Needed: 1,500 a year of the closed end of a 63 mm guided cylinder, which can also carry the whole unit. Datum: joint face and bore axis; x short side, y long side.
- Machine behind: four M10 on 61 × 144 mm and one 12 mm centring sleeve at (0, 42).
- Two 25 mm guide rods at (7, ±62.5) pass freely.
- A piston buffer 45 mm across stops 15 mm inside the joint. A 29.96 mm cushion sleeve reaches 9.5 mm outside it, through a 30 × 40 × 7 seal.
- M8 × 30 screws into the housing at (29.5, −54) and (−15, 71), with 16.5 mm of thread; 5 mm dowel at (24, −40).
- G1/4 port toward −y, spare on −x, and an M8 × 1 needle for the cushion air.
- The housing is 78 × 162 mm. Its milled sides can be bolted to a machine instead, so the cover must stay behind them. Its switch slots (middle 38 mm of the broad sides) and a T-slot at y = 53 on −x are loaded from this end.
- Working pressure 10 bar, proof 15 bar; the buffer strikes with up to 8 kN.

Being bolted to the machine, this cover needs real thread length: its 22 mm give each M10 more than two diameters. I mill it from 6061-T6 plate and anodise it.

The 32 mm pocket stops 6 mm short of the rear face, which leaves 6.5 mm beyond the end of the sleeve. A 62.94 mm spigot with an O-ring centres the cover. The two screws hold 4,676 N at 15 bar and about 8 kN at a stop. Their heads are sunk in 8.5 mm counterbores, so the rear face stays flat for mounting.

Ports and channel lie 11 mm from the joint, and the channel passes the 28 mm rod hole with 4.5 mm to spare. The cushion bypass is drilled through to the rear face, where a pressed 6 mm ball closes it; the needle's bore crosses it, slanted 30° from the x direction.

Recesses 40 mm wide on both long edges, and a notch over the T-slot, let switches and nuts slide in with the cover on.

The part in CadQuery (millimetres):

```python
"""Rear cover."""

import math
import cadquery as cq

M8_FINE_D, M8_FINE_CORE = 8, 7
M10_D = 10
G_QUARTER_D, G_QUARTER_CORE = 13.16, 11.8  # ISO 228 G1/4
DRILL_POINT = 140
EDGE = 0.4  # edge break
LEAD_IN = 0.5
SEAL_LEAD_ANGLE = 30  # where a seal enters
REAM_STOCK, PILOT_BEYOND = 0.2, 1
BORE = 63
WIDTH, LENGTH = 78, 162
REAR_T = 22
ROD_X = 7
ROD_PITCH = 125
ROD_XY = [(ROD_X, -ROD_PITCH / 2), (ROD_X, ROD_PITCH / 2)]
ROD_HOLE = 28
RECESS_W, RECESS_DEPTH, RECESS_R = 40, 7, 1
NOTCH_Y, NOTCH_W, NOTCH_DEPTH = 53, 13, 21
SEAT_D, SEAT_DEPTH = 12, 2.6  # 12 H7, for the centring sleeve between cover and machine
REAR_SEAT_XY = (0, 42)
CORNER_PITCH = (61, 144)
COVER_CHAMFER = 1.5
COVER_SET_BACK = 0.5  # behind the housing's milled sides, so that the housing alone bears on a machine bolted to a side
COVER_W, COVER_L = WIDTH - 2 * COVER_SET_BACK, LENGTH - 2 * COVER_SET_BACK
SCREW_XY = [(29.5, -54), (-15, 71)]
SCREW_GRIP = 13.5
SCREW_CLEAR = 9
REAR_COUNTERBORE = 15
DOWEL_XY = (24, -40)
DOWEL_D = 5
DOWEL_DEPTH = 7
DOWEL_PLAY = 0.05
SPIGOT_D, SPIGOT_H = BORE - 0.06, 15
SPIGOT_GROOVE_D, SPIGOT_GROOVE_W, SPIGOT_GROOVE_AT = 59, 3.2, 6  # O-ring groove
POCKET_D, POCKET_FLOOR = 32, 6
CUSHION_GROOVE_D, CUSHION_GROOVE_W, CUSHION_GROOVE_AT = 40, 7, 2.5  # for a cushion seal 30 x 40 x 7
PORT_X = -16
REAR_PORT_LEVEL = 11
PORT_THREAD, PORT_DRILLED, CHANNEL_D = 10, 14, 9
SPARE_PORT_Y = -36  # fittings seal on the cover's flat side, which is free over 20 across as ISO 1179-1 asks
BYPASS_XY = (-14, 21)
BYPASS_D, BALL_HOLE, BALL_HOLE_DEPTH = 4, 5.9, 4
AIR_GROOVE_W, AIR_GROOVE_DEPTH = 5, 1  # leads supply air under the seated buffer to the whole piston
NEEDLE_ANGLE = 30
NEEDLE_RING_D = 11
NEEDLE_RING_AT = 23
NEEDLE_RING_GROOVE_D, NEEDLE_RING_GROOVE_W = 11.4, 1.1  # DIN 472 11 x 1
NEEDLE_MOUTH_AT = math.ceil((COVER_W / 2 + BYPASS_XY[0]) / math.cos(math.radians(NEEDLE_ANGLE)) + NEEDLE_RING_D / 2)  # clear of the side face
NEEDLE_BORE, NEEDLE_BORE_AT = 10, 14.5
NEEDLE_THREAD_AT, NEEDLE_SEAT_AT, NEEDLE_EXIT_AT = 2.5, -3.5, -16

OUTWARD, INWARD = (0, 0, 1), (0, 0, -1)


def grid(pitch):
    """The four corners of a centred hole pattern."""
    return [(sx * pitch[0] / 2, sy * pitch[1] / 2) for sx, sy in ((-1, -1), (1, -1), (1, 1), (-1, 1))]


def facing(point, normal):
    """A place on a face, with z out of the metal."""
    return cq.Location(cq.Plane(origin=point, normal=normal))


def on_rear(points):
    """Places on the rear face."""
    return [facing((x, y, REAR_T), OUTWARD) for x, y in points]


def turned(*points):
    """An outline of (radius, z), revolved about z."""
    return cq.Workplane("XZ").polyline(points).close().revolve(360, (0, 0, 0), (0, 1, 0))


def ring(inner_d, outer_d, z0, z1):
    return turned((inner_d / 2, z0), (outer_d / 2, z0), (outer_d / 2, z1), (inner_d / 2, z1))


def ramp(across, angle=SEAL_LEAD_ANGLE):
    """Length of a seal's lead-in."""
    return across / math.tan(math.radians(angle))


def tip(d):
    """Length of a drill's point."""
    return d / 2 / math.tan(math.radians(DRILL_POINT / 2))


def hole(places, *steps, mouth=0.0, pointed=False, for_seal=False):
    """The tools for a hole of (diameter, depth) steps at each place, with a chamfered mouth."""
    top = ramp(mouth) if for_seal else mouth
    points = [(0, 0)] + ([(steps[0][0] / 2 + mouth, 0)] if mouth else [])
    for d, depth in steps:
        points += [(d / 2, -top), (d / 2, -depth)]
        top = depth
    points.append((0, -top - (tip(steps[-1][0]) if pointed else 0)))
    tool = turned(*points).val()
    return cq.Workplane("XY").newObject([tool.moved(place) for place in places])


def pilot(d):
    """The stock drill that goes before a reamer."""
    return round(20 * (d - REAM_STOCK)) / 20


def reamed(places, d, depth, mouth=EDGE):
    return hole(places, (d, depth), (pilot(d), depth + PILOT_BEYOND), mouth=mouth, pointed=True)


NEEDLE_WAY = cq.Vector(-math.cos(math.radians(NEEDLE_ANGLE)), math.sin(math.radians(NEEDLE_ANGLE)), 0)


def on_needle(station):
    """A place on the cushion needle's axis, with z pointing out of the cover."""
    return facing(cq.Vector(*BYPASS_XY, REAR_PORT_LEVEL) + NEEDLE_WAY * station, NEEDLE_WAY)


def port(place, channel):
    return hole(
        [place],
        (G_QUARTER_D, PORT_THREAD),
        (G_QUARTER_CORE, PORT_DRILLED),
        (CHANNEL_D, channel),
        mouth=EDGE,
        pointed=True,
    )


# The joint face is z = 0; the plate lies toward +z, the spigot opposite
recesses = (
    cq.Workplane("XY")
    .pushPoints([(-WIDTH / 2, 0), (WIDTH / 2, 0)])
    .rect(2 * RECESS_DEPTH, RECESS_W)
    .extrude(REAR_T)
    .edges("|Z")
    .fillet(RECESS_R)
)
notch = cq.Workplane("XY", origin=(-WIDTH / 2, NOTCH_Y, 0)).slot2D(2 * NOTCH_DEPTH, NOTCH_W).extrude(REAR_T)
cover = (
    cq.Workplane("XY")
    .rect(COVER_W, COVER_L)
    .extrude(REAR_T)
    .edges("|Z")
    .chamfer(COVER_CHAMFER)
    .cut(recesses)
    .cut(notch)
    .faces(">Z")
    .edges()
    .chamfer(EDGE)
)

# Spigot with its O-ring groove, and the cushion pocket with its seal groove
r = SPIGOT_D / 2
groove = SPIGOT_H - CUSHION_GROOVE_AT
cover = (
    cover.union(turned((0, 0), (r, 0), (r, -(SPIGOT_H - LEAD_IN)), (r - LEAD_IN, -SPIGOT_H), (0, -SPIGOT_H)))
    .cut(ring(SPIGOT_GROOVE_D, BORE, -SPIGOT_GROOVE_AT, -(SPIGOT_GROOVE_AT + SPIGOT_GROOVE_W)))
    .cut(hole([facing((0, 0, -SPIGOT_H), INWARD)], (POCKET_D, SPIGOT_H + REAR_T - POCKET_FLOOR), mouth=LEAD_IN))
    .cut(ring(0, CUSHION_GROOVE_D, -groove, -(groove - CUSHION_GROOVE_W)))
)

cover = (
    cover.cut(reamed([facing((*DOWEL_XY, 0), INWARD)], DOWEL_D + DOWEL_PLAY, DOWEL_DEPTH))
    .cut(hole(on_rear(ROD_XY), (ROD_HOLE, REAR_T)))
    .cut(hole(on_rear(SCREW_XY), (REAR_COUNTERBORE, REAR_T - SCREW_GRIP), (SCREW_CLEAR, REAR_T)))
)

# Working port; its channel passes the guide rod and opens into the pocket
cover = cover.cut(port(facing((PORT_X, -COVER_L / 2, REAR_PORT_LEVEL), (0, -1, 0)), COVER_L / 2))
# Spare port into the same channel
cover = cover.cut(port(facing((-COVER_W / 2, SPARE_PORT_Y, REAR_PORT_LEVEL), (-1, 0, 0)), COVER_W / 2 + PORT_X))

# Cushion bypass: from the cylinder to the needle
cover = cover.cut(
    hole([facing((*BYPASS_XY, -SPIGOT_H), INWARD)], (BYPASS_D, SPIGOT_H + REAR_PORT_LEVEL), pointed=True)
)
# Air groove across the buffer's seat
air_groove = (
    cq.Workplane("XY", origin=(BYPASS_XY[0] / 2, BYPASS_XY[1] / 2, -SPIGOT_H))
    .slot2D(
        math.hypot(*BYPASS_XY) + AIR_GROOVE_W,
        AIR_GROOVE_W,
        math.degrees(math.atan2(BYPASS_XY[1], BYPASS_XY[0])),
    )
    .extrude(AIR_GROOVE_DEPTH)
)
cover = cover.cut(air_groove)

# The needle's bore crosses the bypass and leads through its seat to the pocket
steps = (
    (NEEDLE_BORE, NEEDLE_BORE_AT),
    (M8_FINE_D, NEEDLE_THREAD_AT),
    (M8_FINE_CORE, NEEDLE_SEAT_AT),
    (BYPASS_D, NEEDLE_EXIT_AT),
)
cover = (
    cover.cut(hole([on_needle(NEEDLE_MOUTH_AT)], (NEEDLE_RING_D, NEEDLE_MOUTH_AT - NEEDLE_RING_AT)))
    .cut(
        hole(
            [on_needle(NEEDLE_RING_AT + NEEDLE_RING_GROOVE_W)],
            (NEEDLE_RING_GROOVE_D, NEEDLE_RING_GROOVE_W),
        )
    )
    .cut(
        hole(
            [on_needle(NEEDLE_RING_AT)],
            *[(d, NEEDLE_RING_AT - at) for d, at in steps],
            mouth=EDGE,
            for_seal=True,
            pointed=True,
        )
    )
)

cover = cover.cut(hole(on_rear(grid(CORNER_PITCH)), (M10_D, REAR_T), mouth=LEAD_IN))
cover = cover.cut(hole(on_rear([REAR_SEAT_XY]), (SEAT_D, SEAT_DEPTH), mouth=EDGE))
# The bypass runs on to the rear face, where a ball is pressed home onto its rim
cover = cover.cut(reamed(on_rear([BYPASS_XY]), BALL_HOLE, BALL_HOLE_DEPTH, EDGE / 2))
cover = cover.cut(hole(on_rear([BYPASS_XY]), (BYPASS_D, REAR_T)))
for places, d in ((ROD_XY, ROD_HOLE), (SCREW_XY, REAR_COUNTERBORE)):
    cover = cover.cut(hole(on_rear(places), (d, 1), mouth=EDGE / 2))

result = cover
```
